A battery window in an outdoor instrument's box is closed by a screwed sheet cover. This part keeps rain and dust out between them.

Datum: the window's lower front corner, x along, y up.
- Window: 160 x 107.5 mm, corner radius 4. The battery passes through it, so nothing may overhang.
- The cover stands 6.5 mm off the wall on round posts of 4.2 mm diameter. Their centres are at x = -6, 80 and 166 for both y = -24.5 and 115.5, and at (-12, 45.5) and (171, 45.5).
- The cover has an open notch, 14 mm wide, centred at x = 135. It reaches up to y = -5.5.
- The cover is thin and must not bow between its screws.
- It is opened for battery changes, and the seal stays on the wall.
- 30 a year.

A 6.5 mm gap under a thin cover needs a soft seal that closes with little force. Closed-cell foam does that and doesn't soak up water. It is cut from sheet in one piece, so there is no joint to leak.

The inside follows the window exactly, 160 x 107.5 mm with 4 mm corners, and leaves the battery's way clear. The frame is 5 mm wide all round. There is hardly room for more: the posts above the window begin 5.9 mm from its edge, and the cover's notch ends 5.5 mm below it. A wider frame would foul the posts or lie open in the notch.

The foam is 9 mm thick when free. The posts stop the cover at 6.5 mm, which squeezes it by 2.5 / 9 = 28 %. The posts set the squeeze, however hard the screws are tightened.

The part in CadQuery (millimetres):

```python
"""Cover gasket. The origin is the middle of the window, on the wall, and z points to the cover.
WINDOW_Y (along) and WINDOW_Z (up) give the window's edges from the box's lower front corner."""

import cadquery as cq

WINDOW_Y, WINDOW_Z, WINDOW_R = (150, 310), (32.5, 140), 4
GASKET_W = 5
FOAM_T = 9
WINDOW_SIZE = (WINDOW_Y[1] - WINDOW_Y[0], WINDOW_Z[1] - WINDOW_Z[0])


def rounded_block(w, h, r):
    return (
        cq.Workplane("XY")
        .rect(w, h)
        .extrude(FOAM_T)
        .edges("|Z")
        .fillet(r)
    )


def foam_frame(w, h):
    outer = rounded_block(w + 2 * GASKET_W, h + 2 * GASKET_W, WINDOW_R + GASKET_W)
    return outer.cut(rounded_block(w, h, WINDOW_R))


result = foam_frame(*WINDOW_SIZE)
```
